- Foremost cross member of a small catamaran's deck. It joins the two floats and carries the motor unit.
- Datum: top of the deck at its forward end, on the centre plane.
- Floats: flat tops, 4 mm under the datum, starting 30 mm to each side.
- Side rails: 4 mm thick, flush with this part, inner faces 46 mm to each side. Each is rebated from below, 2 mm high and 5.2 mm deep, over whatever length this part needs.
- Two upright cheeks hold the motor. Their tenons are 20 x 4.5 mm and 4 mm long, centred 21 mm aft and 13.25 mm to each side.
- A lead rises through the deck behind this part, so it may reach 46 mm aft at most.
- Cheeks and motor unit weigh about 35 g and press with 35 N in the worst drop.
- Spray and sun. Yearly need: 10.

The load crosses a 60 mm gap between the floats, so this is a spruce plank with its grain across the boat. It is 4 mm thick, flush with the rails, and 42 mm wide, which leaves about 10 mm of wood before and behind each mortise.

The weakest section runs through a mortise: 17.5 N x 16.75 mm over 19.6 x 4 mm gives under 6 MPa, far below what spruce carries.

A tongue 2 mm thick and 5 mm long goes under each rail. Its aft corners are rounded at 3 mm to suit a routed rebate; the forward ones stay square at the deck's end. The mortises are 20.2 x 4.7 mm, which leaves a glue line, with reliefs in the corners because a router can't cut them square. Everything is routed and drilled in one set-up, including four 2.5 mm holes beside the cheeks.

The model, in OpenSCAD:

```openscad
// Bow plank. The origin is in the middle of its underside, x toward the bow and z up; the brief's datum lies at (21, 0, 4).

$fn = 96;

DECK_W = 122;
DECK_T = 4;
RAIL_W = 15;
RAIL_Y = DECK_W / 2 - RAIL_W;  // inner face of a rail
// half lap of each plank under the rails
LAP_L = 5;
LAP_T = 2;
LAP_R = 3;
WOOD_PLAY = 0.2;  // glue line round laps and tenons
BOW_PLANK_W = 42;
// a pair beside each cheek
BOW_HOLE_D = 2.5;
BOW_HOLE_PITCH = 23;
BOW_HOLE_Y = 21;
CHEEK_T = 4.5;
CHEEK_GAP = 22;
TENON_L = 20;
RELIEF_R = 1.1;
eps = 0.01;

// The corners stay square on the +x side, which ends the deck.
module plank_outline(width) {
    reach = RAIL_Y + LAP_L;
    hull() {
        for (v = [-1, 1])
            translate([-width / 2 + LAP_R, v * (reach - LAP_R)])
                circle(LAP_R);
        translate([0, -reach])
            square([width / 2, 2 * reach]);
    }
}

// A cross plank, grain along y, with a tongue under each rail.
module plank(width) {
    linear_extrude(LAP_T)
        plank_outline(width);
    translate([-width / 2, -RAIL_Y, 0])
        cube([width, 2 * RAIL_Y, DECK_T]);
}

// With a relief in each corner, which the cheek's shoulders cover.
module mortise_outline() {
    length = TENON_L + WOOD_PLAY;
    width = CHEEK_T + WOOD_PLAY;
    square([length, width], center = true);
    for (u = [-1, 1], v = [-1, 1])
        translate([u * length / 2, v * (width / 2 - RELIEF_R)])
            circle(RELIEF_R);
}

module bow_holes() {
    for (u = [-1, 1], v = [-1, 1])
        translate([u * BOW_HOLE_PITCH / 2, v * BOW_HOLE_Y])
            circle(d = BOW_HOLE_D);
}

difference() {
    plank(BOW_PLANK_W);
    translate([0, 0, -eps])
        linear_extrude(DECK_T + 2 * eps) {
            for (v = [-1, 1])
                translate([0, v * (CHEEK_GAP + CHEEK_T) / 2])
                    mortise_outline();
            bow_holes();
        }
}
```
